This is the insulating housing of a 690 V fuse link; it holds quartz sand and the pressure and heat of arcs. Sizes in mm run from the blades' centreline and mid-height, y rearward. Sealed end plates close two flat ends 43.5 apart, each held by two ST2.9 tapping screws that reach 10.7 deep, at (−6.8, 10.8) and (6.8, −19.5) on top and with x reversed below. A 17 disc, trimmed to 10 wide, passes through along the axis; sand enters from below through a 4.5 hole at (2.25, −14.3). Separate from the sand, a red slide 5.8 wide and 2.6 thick over its fixings, with its face at y = −23.6, stands with its foot at −2.4 and rises 5 to the top end. It must show from the front over at least 4, and vanish when raised. Room is 21 wide, from y = −26 to 15, and 65 g. Yearly: 200,000.

Arcs call for a ceramic. Steatite weighs about 56 g here, where alumina would pass 75 g. It is die-pressed and fired, so cavity, channel and screw holes all run along the axis; only the window is cut across, before firing. The ends are ground flat for the seals.

The cavity is 14 × 26.5 mm and reaches forward past the sand hole, with round corners that clear the trimmed disc. It leaves side walls of 3.4 mm and 5.2 mm behind. A 3.3 mm wall parts it from the slide's channel, which is 6.6 × 3.5 mm and stops at −2.4 mm to form the slide's floor. The window is 4.5 mm across at mid-height, so the raised slide clears its edge by 0.35 mm.

Screw holes are 2.6 mm wide and 12 mm deep, with at least 2.3 mm of ceramic round them. The width is 20.8 mm because firing scatters by 1%.

CAD program (FreeCAD, mm):

```python
"""Body. Steatite body; stock is what grinding takes off each flat end."""

import FreeCAD as App
import Part
from FreeCAD import Vector

BODY_W, BODY_H, BODY_R, BODY_CHAMFER = 20.8, 43.5, 1.5, 0.3
FRONT, REAR = -25.5, 14.5
WINDOW_D = 4.5
CAVITY_W, CAVITY_FRONT, CAVITY_REAR, CAVITY_FRONT_R, CAVITY_REAR_R = 14, -17.2, 9.3, 5, 6.5
CHANNEL_W, CHANNEL_FRONT, CHANNEL_REAR, CHANNEL_R = 6.6, -24, -20.5, 0.5
PILOT_D, PILOT_DEPTH = 2.6, 12  # only the thread's crests bear in the fired hole
SCREWS = [(-6.8, 10.8), (6.8, -19.5)]  # on top; the bottom plate is turned over about y
SLIDE_LAP = 0.15
BODY_TOP = BODY_H / 2  # this and the next heights count from the middle
CHANNEL_FLOOR = -WINDOW_D / 2 - SLIDE_LAP


def mirrored(half):
    """Corners (x, y, radius) of a whole outline from those of its right half."""
    return half + [(-x, y, r) for x, y, r in reversed(half) if x]


def rounded(corners, z):
    """A face at height z through square corners (x, y, radius)."""
    points = [Vector(x, y, z) for x, y, r in corners]
    arcs = []
    for i, (x, y, r) in enumerate(corners):
        point = points[i]
        back = (points[i - 1] - point).normalize()
        ahead = (points[(i + 1) % len(points)] - point).normalize()
        centre = point + (back + ahead) * r
        middle = centre - (back + ahead).normalize() * r
        arcs.append((point + back * r, middle, point + ahead * r))
    edges = []
    for i, (start, middle, end) in enumerate(arcs):
        edges.append(Part.Arc(start, middle, end).toShape())
        edges.append(Part.LineSegment(end, arcs[(i + 1) % len(arcs)][0]).toShape())
    return Part.Face(Part.Wire(edges))


BODY_OUTLINE = mirrored([(BODY_W / 2, FRONT, BODY_R), (BODY_W / 2, REAR, BODY_R)])
CAVITY_OUTLINE = mirrored([(CAVITY_W / 2, CAVITY_FRONT, CAVITY_FRONT_R), (CAVITY_W / 2, CAVITY_REAR, CAVITY_REAR_R)])
CHANNEL_OUTLINE = mirrored([(CHANNEL_W / 2, y, CHANNEL_R) for y in (CHANNEL_FRONT, CHANNEL_REAR)])
stock = 0

end = BODY_TOP + stock
body = rounded(BODY_OUTLINE, -end).extrude(Vector(0, 0, 2 * end))
rims = [e for e in body.Edges if abs(abs(e.CenterOfMass.z) - end) < 1e-6]
body = body.makeChamfer(BODY_CHAMFER + stock, rims)
body = body.cut(rounded(CAVITY_OUTLINE, -BODY_H).extrude(Vector(0, 0, 2 * BODY_H)))

# Two screw holes in each end
for side in (1, -1):
    for x, y in SCREWS:
        start = Vector(side * x, y, side * (BODY_TOP + PILOT_DEPTH))
        body = body.cut(Part.makeCylinder(PILOT_D / 2, 2 * PILOT_DEPTH, start, Vector(0, 0, -side)))

# The indicator's channel and window are walled off from the sand
body = body.cut(rounded(CHANNEL_OUTLINE, CHANNEL_FLOOR).extrude(Vector(0, 0, BODY_H)))
body = body.cut(
    Part.makeCylinder(WINDOW_D / 2, CHANNEL_FRONT - FRONT, Vector(0, CHANNEL_FRONT, 0), Vector(0, -1, 0))
)

result = body.removeSplitter()
Part.show(result)
```
